Under the circuit board of a mains power supply, solder leads at up to 395 V end as little as 1.8 mm above an earthed steel floor, where 3.2 mm would be needed in bare air. This part insulates the floor. Taking x and y from the case's front left corner, the leads lie between x 7 and 69 and between y 40 and 205 mm. The flat floor runs from x 1.6 to 72.4. Board posts 4.3 mm in diameter rise from it at (8, 41), (66, 41), (66, 130), (8, 160), (8, 214) and (66, 214), and an earth post with a terminal 6.6 mm across stands at (33, 28). The part is laid in before the board and must stay flat and resist flame. 50,000 a year.

The gap is too small for air alone, and a solid barrier can be thin. I use 0.4 mm flame-retardant polycarbonate film with an adhesive back, which leaves 1.4 mm below the longest leads.

The sheet is a plain rectangle, 68 × 174 mm, from x 3 to 71 and y 34 to 208. It reaches at least 2 mm past the leads on every side. It ends behind the earth terminal and ahead of the rear pair of posts, so only four posts need holes. These are 6 mm across, which leaves about 0.85 mm round each post and lets the film be laid by hand without catching. Corners are rounded 1 mm. A steel-rule die cuts outline and holes in one stroke.

CAD program (CadQuery, mm):

```python
"""Lower liner. The origin is the middle of its underside, at x 37, y 121 from the case's front left corner."""

import cadquery as cq

W = 74
CORNER = 1
STANDOFFS = [(8, 41), (66, 41), (66, 130), (8, 214), (66, 214), (8, 160)]
LINER_T, LINER_X, LINER_Y0, LINER_Y1, LINER_HOLE = 0.4, 3, 34, 208, 6

LINER_SIZE, LINER_AT = (W - 2 * LINER_X, LINER_Y1 - LINER_Y0), (W / 2, (LINER_Y0 + LINER_Y1) / 2)
LINER_HOLES = [(x - LINER_AT[0], y - LINER_AT[1]) for x, y in STANDOFFS if y < LINER_Y1]

result = (
    cq.Workplane("XY")
    .rect(*LINER_SIZE)
    .extrude(LINER_T)
    .edges("|Z")
    .fillet(CORNER)
    .faces(">Z")
    .workplane(origin=(0, 0, 0))
    .pushPoints(LINER_HOLES)
    .hole(LINER_HOLE)
)
```
